- Task: link an air cylinder's rod to the locking sleeve of a mortar hose coupling, so that the rod frees the hose.
- Datum: centre of the rod's end face; x to the rear, y toward the coupling, z up.
- Rod: 12 mm, with an M5 thread in its end.
- Sleeve: axis at y 46, z 9; 28 mm across from x 0 to 16, with a 33 mm collar just in front of x 0.
- Motion: 6 mm forward with 100 N; a spring returns it, and the sleeve must follow both ways.
- Fixed parts begin at x −7. A flat lies below at z −17. Stay inside y 75 and z 31.
- If air fails, a hand hook must be able to pull it.
- Mortar and water all round; 20 needed yearly.

Rod and sleeve are 47 mm apart, so the piece must carry an offset push without tilting much. I cut it from 10 mm brass, which doesn't rust and machines fast.

A boss of 11 mm radius sits on the rod's end under an M5 screw with a sunk head. A ring with a 28.1 mm bore and a 6 mm wall surrounds the sleeve and pushes its collar. An M4 set screw through the ring ties the sleeve to it for the return stroke.

An upright bar, 7 by 10 mm, and a link along the top join boss and ring. The push twists the bar with 100 N × 29.5 mm = 3 N m, about 27 MPa in shear, which brass takes easily.

A 4.5 mm hole in the top edge takes the hook. The profile is milled in one set-up; only the hook's hole and the set screw run crosswise.

CAD program (build123d, mm):

```python
"""Release fork. Its ring pushes the coupling's sleeve forward by the collar, which frees the mortar hose's plug.

The centre of the rod's end face lies at x 371, y -5, z 27 here; the axes point as in the brief.
"""

from dataclasses import dataclass, replace
from build123d import *

PITCH = {3: 0.5, 4: 0.7, 5: 0.8, 6: 1, 8: 1.25, 12: 1.5, 20: 1.5, 25: 1.5}
CLEARANCE = {3: 3.4, 4: 4.5, 5: 5.5, 6: 6.6, 8: 9}
COUNTERBORE = {3: 6.5, 4: 8, 5: 10, 6: 11, 8: 15}
CAP = "ISO4762"
FLUSH = "ISO10642"
GRUB = "ISO4026"
LEAD_IN = 0.5
PILOT_PLAY = 0.1
COUPLING_Y = 41
COUPLING_Z = 36
SOCKET_D = 28
RELEASE_Y = -5
RELEASE_Z = 27
RELEASE_FORK_XS = (371, 381)
X = Vector(1, 0, 0)
Y = Vector(0, 1, 0)
UP, DOWN = (Align.CENTER, Align.CENTER, Align.MIN), (Align.CENTER, Align.CENTER, Align.MAX)
CUT = Mode.SUBTRACT


def across(x):
    """Sketch plane (y, z) that extrudes to the rear."""
    return Plane.YZ.offset(x)


def facing(point, out):
    """A place at point whose z points out of the work."""
    return Plane(point, z_dir=out).location


def outline(points, radius=0, mode=Mode.ADD):
    """A closed outline in the open sketch; a third number rounds that corner, radius all others."""
    corners = [Vector(p[0], p[1]) for p in points]
    if sum(a.cross(b).Z for a, b in zip(corners, corners[1:] + corners[:1])) < 0:
        corners, points = corners[::-1], points[::-1]
    face = Face(Wire.make_polygon(corners))
    for corner, point in zip(corners, points):
        if r := point[2] if len(point) > 2 else radius:
            face = face.fillet_2d(r, [face.vertices().sort_by_distance(corner)[0]])
    add(face, mode=mode)


def blend(section, spots, radius):
    """Rounds the corners of the open sketch that lie nearest to some spots."""
    fillet([section.vertices().sort_by_distance(spot)[0] for spot in spots], radius)


def bore(places, d, depth, lead_in=0):
    with Locations(*places):
        Cylinder(d / 2, depth, align=DOWN, mode=CUT)
        if lead_in:
            Cone(d / 2, d / 2 + lead_in, lead_in, align=DOWN, mode=CUT)


def tap(places, d, depth):
    """A thread, and its core hole three pitches deeper."""
    bore(places, d, depth)
    bore(places, d - PITCH[d], depth + 3 * PITCH[d])


@dataclass(frozen=True)
class Screws:
    """Screws of one size. A seat is the face under a head; grip is what they pass before their thread, sunk their counterbore."""
    norm: str
    d: int
    length: int
    grip: float
    seats: list
    sunk: float = 0

    def on(self, places):
        return replace(self, seats=[place * seat for place in places for seat in self.seats])

    def clear(self):
        if self.grip:
            bore(self.seats, CLEARANCE[self.d], self.grip)
        with Locations(*self.seats):
            if self.norm == FLUSH:
                Cone(CLEARANCE[self.d] / 2, 1.12 * self.d, 1.12 * self.d - CLEARANCE[self.d] / 2, align=DOWN, mode=CUT)
            if self.sunk:
                Cylinder(COUNTERBORE[self.d] / 2, self.sunk, align=UP, mode=CUT)

    def thread(self, depth=0):
        tap([seat * Pos(0, 0, -self.grip) for seat in self.seats], self.d, depth or self.length - self.grip + 2 * PITCH[self.d])

    def end_threads(self):
        """(male, diameter, pitch, from, to) of each screw's thread along the axis of a turned piece."""
        spans = [sorted((seat * Pos(0, 0, -z)).position.Z for z in (self.grip, self.length + 2 * PITCH[self.d])) for seat in self.seats]
        return [(False, self.d, PITCH[self.d], *span) for span in spans]

    def tapped_holes(self):
        """Each screw's tapped hole: its diameter, pitch and both ends."""
        spans = [[tuple((seat * Pos(0, 0, -z)).position) for z in (self.grip, self.length + 2 * PITCH[self.d])] for seat in self.seats]
        return [{"male": False, "d": self.d, "pitch": PITCH[self.d], "from": a, "to": b} for a, b in spans]


FORK_SCREW = Screws(CAP, 5, 12, 4.5, [facing((RELEASE_FORK_XS[0] + 4.5, RELEASE_Y, RELEASE_Z), X)], 5.5)
LATCH_SCREW = Screws(GRUB, 4, 6, 0, [facing((sum(RELEASE_FORK_XS) / 2, COUPLING_Y + SOCKET_D / 2 + 6, COUPLING_Z), Y)])

ring_r, bar = SOCKET_D / 2 + 6, RELEASE_Y + 13
with BuildPart() as fork:
    with BuildSketch(across(RELEASE_FORK_XS[0])) as section:
        outline([(RELEASE_Y, RELEASE_Z - 8), (bar, RELEASE_Z - 8, 2.5), (bar, RELEASE_Z - 15), (bar + 7, RELEASE_Z - 15), (bar + 7, COUPLING_Z + 12, 2.5), (COUPLING_Y, COUPLING_Z + 12),
                 (COUPLING_Y, COUPLING_Z + ring_r), (bar, COUPLING_Z + ring_r), (bar, RELEASE_Z + 8, 2.5), (RELEASE_Y, RELEASE_Z + 8)])
        with Locations((RELEASE_Y, RELEASE_Z)):
            Circle(11)
        with Locations((COUPLING_Y, COUPLING_Z)):
            Circle(ring_r)
        blend(section, [(COUPLING_Y - 16, COUPLING_Z + 12)], 2.2)
    extrude(amount=RELEASE_FORK_XS[1] - RELEASE_FORK_XS[0], dir=X)
    bore([facing((RELEASE_FORK_XS[1], COUPLING_Y, COUPLING_Z), X)], SOCKET_D + PILOT_PLAY, RELEASE_FORK_XS[1] - RELEASE_FORK_XS[0], LEAD_IN)
    bore([Pos(sum(RELEASE_FORK_XS) / 2, bar + 7, COUPLING_Z + ring_r)], 4.5, 5)  # for a hook, to free it by hand
    FORK_SCREW.clear()
    LATCH_SCREW.thread(7)

result = fork.part
```
